- Keeps a hat stretcher's hand-turned screw from being pulled out of its bearing when the tool is wound shut.
- Datum: the bearing's end face, X = 0: an iron ring, 14 mm bore, 24.8 mm outside.
- Shaft through it: 12 mm across. A 4 mm cross pin, 22 mm long, has its near side at X 6.4.
- The screw needs 0.3 to 0.5 mm of end play.
- Surrounding wood: a 25 mm hole in a round neck; its rim lies at X 3.5 on both sides, level with the shaft's axis, where the part shows and hands may touch it.
- Pull: slight in use, about 3 kN if someone forces the handle at the closed stop.
- 300 a year, greased, in damp air.

With 6.4 mm between bearing and pin, a 6 mm thickness leaves 0.4 mm of end play. That settles the length; the rest is a plain ring, turned and parted from free-cutting bar, faced and blackened.

The 24 mm outside diameter turns freely in the 25 mm hole and covers nearly all of the iron ring. Forced to 3 kN, it presses on about 290 mm², or 10 MPa. The bore is 12.2 mm, so it slips over the shaft.

The outer rim is rounded to 4 mm, because at the sides it stands about 2.5 mm out of the wood, where hands pass. The price is a narrow flat, roughly 2 mm wide, left round the bore for the pin to press on. A forced stop will bruise that flat first, and the collar is cheap to replace.

The part in FreeCAD (millimetres):

```python
"""Collar. Z = 0 is the face towards the bearing; Z runs along the brief's X."""

import FreeCAD as App
import Part
from FreeCAD import Vector

COLLAR_D = 24
COLLAR_T = 6
COLLAR_EDGE = 4
COLLAR_BORE = 12.2

collar = Part.makeCylinder(COLLAR_D / 2, COLLAR_T)
top_edges = [e for e in collar.Edges if e.BoundBox.ZMin > COLLAR_T - 0.01]
collar = collar.makeFillet(COLLAR_EDGE, top_edges)

bore = Part.makeCylinder(COLLAR_BORE / 2, COLLAR_T + 2, Vector(0, 0, -1))
result = collar.cut(bore)

Part.show(result)
```
